The on/off switch of a toy robot sits deep inside its backpack, and a child has to work it from outside. Design the piece that brings it out; 200,000 a year.

Datum: the centre of the switch on the circuit board's face. The switch body is 8.6 x 3.7 mm and 3.6 mm high. Its lever is 1.5 mm square, reaches 8.6 mm high and slides 1 mm each way along the switch's length. A wall covers the board from 4.8 to 6.0 mm high, with a window 6.7 mm long and 4.7 mm wide. The backpack's outer surface is at 15.8 mm.

Between board and wall there is room for 11.4 mm each way along the slide at mid-throw, 3.2 mm below and 3.9 mm above. Outside, the battery starts 2.6 mm above the centre. A finger may push sideways with 10 N, and the switch's lever must not take the tilt. The piece must not fall out.

Pushed 12 mm from its root, a knob that only sat on the lever would bend it. So the knob has a long foot trapped between board and wall, 21 x 6 mm, and the foot takes the tilt: 10 x 11.9/21 = 5.7 N at its ends. With 0.2 mm of total play over 21 mm, the tip tilts by only about 0.1 mm. The same foot keeps the knob from falling out.

A channel 4 mm wide and 3.6 mm high lets the foot straddle the switch. A 1.8 mm square socket takes the lever with clearance, so the knob only pushes it along.

The stem is 4.2 mm square and clears the window by 0.25 mm at each end of the throw. It stands 0.8 mm proud of the backpack, enough for a fingertip, and 0.5 mm below the battery. At its root the 10 N push gives 119 N mm x 2.1/25 = 10 MPa, which suits ABS. It is moulded along the stem, without side cores.

CAD program (build123d, mm):

```python
"""Power knob. z is the height over the board; its long flange straddles the switch, and runs between the board and the wall that covers it."""

import math
from build123d import *

WALL, DRAFT, RIB_DRAFT = 1.2, 1.0, 0.6


def rect(u0, u1, v0, v1, radius=0):
    return [(u0, v0, radius), (u1, v0, radius), (u1, v1, radius), (u0, v1, radius)]


BAY_Y = 34.2
BOARD_Y = 28.2
SWITCH_SIZE = (8.6, 3.7, 3.6)
LEVER_SOCKET, KNOB_W, KNOB_FLANGE, KNOB_Y, KNOB_PLAY = 1.8, 4.2, (21, 6), 44.8, 0.1  # the knob that brings the power switch out under the battery


def spot(axis, level, u, v):
    return Vector(*{"x": (level, u, v), "y": (u, level, v), "z": (u, v, level)}[axis])


def sketch(axis, level, corners, inset=0):
    """Start, middle, end and centre of each corner of an outline that is moved inward by inset."""
    flat = [Vector(c[0], c[1]) for c in corners]
    way = math.copysign(1, sum(a.cross(b).Z for a, b in zip(flat, flat[1:] + flat[:1])))
    arcs = []
    for k, (point, corner) in enumerate(zip(flat, corners)):
        a, b = (point - flat[k - 1]).normalized(), (flat[(k + 1) % len(flat)] - point).normalized()
        left = [Vector(-t.Y, t.X) for t in (a, b)]
        point += (left[0] + left[1]) * (way * inset / (1 + a.dot(b)))
        turn = math.atan2(a.cross(b).Z, a.dot(b))
        hand = math.copysign(1, turn)
        radius = max(corner[2] - inset * way * hand, 0.2) if len(corner) > 2 and corner[2] else 0
        reach = radius * math.tan(abs(turn) / 2)
        centre = point - a * reach + left[0] * (radius * hand)
        middle = centre + (point - centre).normalized() * radius if radius else point
        arcs.append([spot(axis, level, p.X, p.Y) for p in (point - a * reach, middle, point + b * reach, centre)])
    return arcs


def skin(a, b):
    """The ruled face between two lines or arcs: a plane or a cone where it can be one."""
    if a.geom_type == GeomType.LINE:
        if abs((a % 0).cross(b @ 0 - a @ 0).normalized().dot(b @ 1 - a @ 0)) < 1e-7:
            return Face(Wire.make_polygon([a @ 0, a @ 1, b @ 1, b @ 0]))
    elif (a.arc_center - b.arc_center).cross(a.normal()).length < 1e-7 and (a % 0 - b % 0).length + (a % 1 - b % 1).length < 1e-7:
        return Face.revolve(Edge.make_line(a @ 0, b @ 0), math.degrees(a.length / a.radius), Axis(a.arc_center, (a @ 0 - a.arc_center).cross(a % 0)))
    return Face.make_surface_from_curves(a, b)


def lofted(axis, *sections):
    """A ruled loft through sections (level, outline) or (level, outline, inset)."""
    rings = []
    for section in sections:
        arcs, edges = sketch(axis, *section), []
        for (start, middle, end, _), following in zip(arcs, arcs[1:] + arcs[:1]):
            if (end - start).length > 1e-6:
                edges.append(Edge.make_three_point_arc(start, middle, end))
            edges.append(Edge.make_line(end, following[0]))
        rings.append(edges)
    sides = [skin(a, b) for low, high in zip(rings, rings[1:]) for a, b in zip(low, high)]
    return Solid(Shell([Face(Wire(rings[0])), *sides, Face(Wire(rings[-1]))])).fix()


def lean(depth, draft=DRAFT):
    return abs(depth) * math.tan(math.radians(draft))


def extruded(axis, corners, start, end, draft=DRAFT, inset=0, bevel=0):
    """An outline drawn from start to end, narrowing by the draft, with a bevel round its far end."""
    far = inset + lean(end - start, draft)
    steps = [(end - math.copysign(bevel, end - start), far), (end, far + bevel)] if bevel else [(end, far)]
    return lofted(axis, (start, corners, inset), *((level, corners, by) for level, by in steps))


def cut(*tools):
    add(list(tools), mode=Mode.SUBTRACT)


square = lambda size: rect(-size / 2, size / 2, -size / 2, size / 2, size / 10)
foot, root, tip = SWITCH_SIZE[2] + KNOB_PLAY, BAY_Y - WALL - KNOB_PLAY - BOARD_Y, KNOB_Y - BOARD_Y
(x, y), channel = (size / 2 for size in KNOB_FLANGE), SWITCH_SIZE[1] / 2 + 0.15
with BuildPart() as knob:
    add([extruded("z", rect(-x, x, -y, y), KNOB_PLAY, root, RIB_DRAFT), extruded("z", square(KNOB_W), root, tip, RIB_DRAFT, bevel=0.5)])
    cut(extruded("z", rect(-x - 1, x + 1, -channel, channel), KNOB_PLAY, foot, RIB_DRAFT))
    cut(extruded("z", rect(-LEVER_SOCKET / 2, LEVER_SOCKET / 2, -LEVER_SOCKET / 2, LEVER_SOCKET / 2), foot, tip - WALL, RIB_DRAFT))

result = knob.part
```
